Under the flat roof of a small outdoor measuring rover, this part catches rain falling through two open cooling slots and leads it out at the bow, while air from the slots must still get past. From the midpoint between its two mounting bosses (x right, y ahead, in mm), the M3 bosses stand at x ±26, their faces tilted 2.5° down toward the bow; the slots reach x ±56 at y −54 to −41 and x ±40 at y −24 to −12; the roof's underside is 7 up; the bow's outer face is 47 ahead, with an opening 15 wide that runs from 2 below the tilted plane to 4 above it. An antenna 30 wide ends at y −55 and must stay uncovered, leads pass 6 below the datum, behind y −38 only 2.5, the air may reach 60 °C, and 20 are needed a year.

The tray has to catch water without choking the slots, and it carries no load. I print it in PA12 powder: floor, rim and spout come out as one piece, and 20 a year would not pay for a tool.

The 1.5 mm floor is screwed up against the tilted bosses, so it falls 4.7 mm over its 108 mm length. Its outline reaches at least 4.5 mm past the slots. At the centre it stops 2 mm short of the antenna.

A rim 3.5 mm high holds the water. Air passes above it, through 0.9 mm at the rear corners and about 5 mm near the bow. That rear gap is tight.

The screw ears stand outside the rim, so water does not reach their holes. The spout is 14 mm wide, which leaves 0.5 mm each side in the opening. It ends nearly 2 mm beyond the bow's face, so the water leaves outside the shell.

The model, in CadQuery:

```python
"""Drip tray. Catches what falls through the vents; their air passes over its rim. Its floor is z = 0."""

import cadquery as cq

LEFT, RIGHT = SIDES = (-1, 1)
CLEAR = {2: 2.4, 3: 3.4, 4: 4.5, 5: 5.5}  # ISO 273 medium
BOSS_D = 9
TRAY_AT = (85, 160)
TRAY_OUTLINE = [(38, 32), (58, 26), (63, 32), (44, 66), (22, 79), (7, 95), (7, 134)]
TRAY_WALL = 1.5
TRAY_RIM = 3.5
TRAY_SCREW_X = 26
TRAY_SCREWS = [(s * TRAY_SCREW_X, 0) for s in SIDES]


def mirrored(points):
    return [*points, *((-x, y) for x, y in reversed(points))]


corners = mirrored([(x, y - TRAY_AT[0]) for x, y in TRAY_OUTLINE])
spout_x, spout_y = corners[len(TRAY_OUTLINE) - 1]
plan = cq.Workplane("XY").polyline(corners).close()

ears = cq.Workplane("XY").slot2D(2 * TRAY_SCREW_X + BOSS_D, BOSS_D).extrude(-TRAY_WALL)
floor = (
    cq.Workplane("XY")
    .polyline(corners)
    .close()
    .extrude(-TRAY_WALL)
    .union(ears)
    .pushPoints(TRAY_SCREWS)
    .hole(CLEAR[3])
)

inside = plan.offset2D(-TRAY_WALL, "arc").extrude(TRAY_RIM)
spout = (
    cq.Workplane("XY")
    .center(0, spout_y)
    .rect(2 * (spout_x - TRAY_WALL), 4 * TRAY_WALL)
    .extrude(TRAY_RIM)
)
rim = (
    cq.Workplane("XY")
    .polyline(corners)
    .close()
    .extrude(TRAY_RIM)
    .cut(inside)
    .cut(spout)
)

result = floor.union(rim)
```
